Welded cabinet frames come out a millimetre or two off, and we take that up with packing strips. One pattern should serve three places in each cabinet: beside the left edge of a sheet bulkhead, and at the front edge of two heat shields. That makes 180 strips a year.

In each place the strip lies between a folded sheet edge and one leg of an upright steel angle, 30 x 30 x 5 and 1800 long. The gap is 2 mm by design, but may measure 0.5 to 4 once the frame is coated. M5 screws pass through sheet and strip into the angle.

Heights are from the angle's middle. The bulkhead's screws are at ±170, ±414 and ±754, 17 mm from the angle's corner. The shields' are at 0 and ±584, 21 mm from it. The sheets have 8 mm holes under heads up to 12 across. The strip may overhang the leg by 2 mm. It feels only the screws' squeeze, beside ducts with air near 102 °C.

The strip must fill a gap that is known only when the frame is finished, so its thickness is left open. One outline is laser cut from sheets of 0.5 to 4 mm, 2 mm being the normal one, and the fitter picks what suits.

Galvanised steel does not creep under the screws next to hot ducts, as a plastic packing could. It also needs no paint, which would add to the thickness.

Nine holes along one centre line cover both patterns: six for the bulkhead and three for a shield. The spare ones do no harm. They are 6.6 mm, which lets an M5 screw pass with 0.8 mm to spare all round.

At 20 mm wide, the strip backs a 12 mm head even when it sits 0.8 mm off centre, as 6 + 0.8 = 6.8 is less than 10. On the shields' line it overhangs the leg by 1 mm. The length of 1540 leaves 16 mm beyond the centres of the last holes.

The part in OpenSCAD (millimetres):

```openscad
// Shim. One strip serves behind the bulkhead's left fold and behind each heat shield's front fold.
// It is drawn lying along x, with x = 0 at the angle's middle. Heights below are from the ground, and MID is that middle.

$fn = 96;

function both(v) = [-v, v];
function row(count, pitch, middle = 0) =
    [for (k = [0 : count - 1]) middle + (k - (count - 1) / 2) * pitch];

CLEAR = 6.6;  // the clearance hole for M6, which gives the M5 screws more play
HEIGHT = 1900;
BASE = 140;
MID = BASE + HEIGHT / 2;
TIER = 584;
TIER_ZS = row(3, TIER, MID);
SHIM_T = 2;  // picked from 0.5 to 4, to suit the frame as welded and coated
SHIM_W = 20;
SHIM_L = 1540;
BULKHEAD_BOLTS = [for (z = TIER_ZS, dz = both(170)) z + dz];

module holes(d, at, start = -10, end = 10) {
    for (p = at)
        translate([p[0], p[1], start])
            cylinder(d = d, h = end - start);
}

difference() {
    cube([SHIM_L, SHIM_W, SHIM_T], center = true);
    holes(CLEAR, [for (z = concat(BULKHEAD_BOLTS, TIER_ZS)) [z - MID, 0]]);
}
```
